A motor cup slides up and down through the underside of a robotic mower's deck, and this part keeps water and clippings out of the gap round it. Heights count from the deck's lower face: at the top setting the cup offers a seat 66.2 mm across from 13.5 to 21.5 mm below it, for a 7 mm wide hose clip, and the cup then travels 30 mm further down. Above the deck face, a recess 110 mm across and 24 mm deep surrounds the cup. On the deck a screwed ring clamps the outer edge: it leaves 1.0 mm of height from 56 to 60 mm radius, then a groove 2.2 mm deep out to 63.3 mm. The height changes a few times a season; yearly need, 20,000.

With 30 mm of travel and only 22 mm between cup and recess wall, a stack of pleats would have little room. One fold that rolls is enough. It rises from the cup, turns over 20 mm above the deck face and comes down to the flange. When the cup sinks by 30 mm, the fold's crest sinks by about half of that. The rubber between collar and flange is about 64 mm long against a straight distance of 48 mm at the bottom, so it never pulls taut.

EPDM stands weather and stays supple, and a two-part rubber mould forms the shape. The wall is 1.2 mm, thin enough to roll easily.

The collar is 8 mm long, for the 7 mm clip, and 0.2 mm smaller than the cup. The flange is 1.2 mm thick and ends in a bead 2.6 mm high. The ring squeezes both by 15 %, and its groove keeps the bead from being drawn inward.

CAD program (FreeCAD, mm):

```python
"""Bellows. Its flange is drawn unsqueezed. z counts up from the ground; the deck's lower face lies at z = 100."""

import FreeCAD as App
import Part
from FreeCAD import Vector
from math import cos, radians, tan

THIN = 2.5
DRAFT = 1.0
LEAST_DRAFT = 0.6
DECK_Z = 100
TURRET_Z = 124
CUT_Z = 55
SHIELD_Z = CUT_Z + 18
CUP_R = 34
CUP_FOOT = SHIELD_Z + THIN
CUP_TOP = 166
BELLOWS_T = 1.2
BELLOWS_Z = CUP_FOOT + 3
BELLOWS_CREST = TURRET_Z - 4
BELLOWS_ROLL = (35, 53)
COLLAR_L = 8
BELLOWS_BEAD = (60.2, 62.5, 2.6)


def slope(height, angle=DRAFT):
    return abs(height) * tan(radians(angle))


def section(*corners):
    """Half a section through the z axis, from (radius, z) or (radius, z, corner radius)."""
    points = [Vector(c[0], 0, c[1]) for c in corners]
    bends = []
    for k, corner in enumerate(corners):
        tip = points[k]
        if len(corner) < 3:
            bends.append([tip])
            continue
        into = (tip - points[k - 1]).normalize()
        out = (points[(k + 1) % len(points)] - tip).normalize()
        r = corner[2]
        half = into.getAngle(out) / 2
        bends.append([tip - into * (r * tan(half)), tip + (out - into).normalize() * (r / cos(half) - r), tip + out * (r * tan(half))])
    edges = []
    for bend, after in zip(bends, bends[1:] + bends[:1]):
        if len(bend) > 1:
            edges.append(Part.Arc(*bend).toShape())
        edges.append(Part.LineSegment(bend[-1], after[0]).toShape())
    return Part.Face(Part.Wire(edges))


def bellows_skins():
    """The bellows' upper and lower face as (radius, z), from the collar on the cup over its one rolling fold to the flange under the deck."""
    cup, collar, t = CUP_R - slope(CUP_TOP - BELLOWS_Z, LEAST_DRAFT) - 0.1, BELLOWS_Z + COLLAR_L, BELLOWS_T
    (near, far), (inside, outside, bead), bend = BELLOWS_ROLL, BELLOWS_BEAD, 8.5
    upper = [(cup, BELLOWS_Z), (cup, collar), (near, BELLOWS_CREST, bend), (far, BELLOWS_CREST, bend), (far + 1.2, DECK_Z, 1), (outside, DECK_Z)]
    lower = [(cup + t, BELLOWS_Z), (cup + t, collar), (near + t, BELLOWS_CREST - t, bend - t), (far - t, BELLOWS_CREST - t, bend - t), (far + 1.2 - t, DECK_Z - t, 1 + t),
             (inside, DECK_Z - t), (inside + 0.1, DECK_Z - bead), (outside - 0.1, DECK_Z - bead)]
    return upper, lower


upper, lower = bellows_skins()
bellows = section(*lower, *reversed(upper)).revolve(Vector(0, 0, 0), Vector(0, 0, 1), 360)

result = bellows
Part.show(result)
```
